- Shows a robot's type, serial number, payload, mass and supply data for the life of the machine.
- Sits on a raised pad on the painted iron shoulder casting. The pad is 90 x 70 mm with 4 mm corners, flat but left as cast; take its centre as datum.
- The pad has no holes, and none may be drilled: a grease room lies behind the wall.
- As the lower arm swings, its stop dog passes over the last 13 mm at one end of the pad's length. Nothing there may stand more than 4 mm above the pad.
- Printed area needed: 75 x 55 mm.
- No load beyond wiping and an occasional knock.
- Oil mist, dust, cleaning agents, 5 to 40 °C.
- 60 a year, each with its own text.

The wall behind the pad can't be drilled, so the plate has no holes and is glued over its whole face. That needs a sheet which stays flat on a cast surface: 1.5 mm is stiff enough to bridge the roughness. It also stays 2.5 mm below the 4 mm limit under the stop dog.

I choose 5052 aluminium, which doesn't rust under oil mist or where the paint is scratched. It is laser-cut, so no tool is needed for 60 pieces.

At 84 x 64 mm it stays 3 mm inside the pad on every side. This hides small errors in placing it and keeps its edge from catching a cloth. The printed area fits with 4.5 mm to spare all round. The corners have a 3 mm radius, and the edges are tumbled before painting.

The model, in FreeCAD:

```python
"""Rating plate."""

import FreeCAD as App
import Part
from FreeCAD import Vector

RATING_PLATE = (84, 64, 1.5)


def plate(size, radius):
    """A plate on z = 0."""
    length, width, thickness = size
    flat = Part.makeBox(length, width, thickness, Vector(-length / 2, -width / 2, 0))
    corners = [e for e in flat.Edges if abs(e.CenterOfMass.z - thickness / 2) < 1e-6]
    return flat.makeFillet(radius, corners)


result = plate(RATING_PLATE, radius=3)
Part.show(result)
```
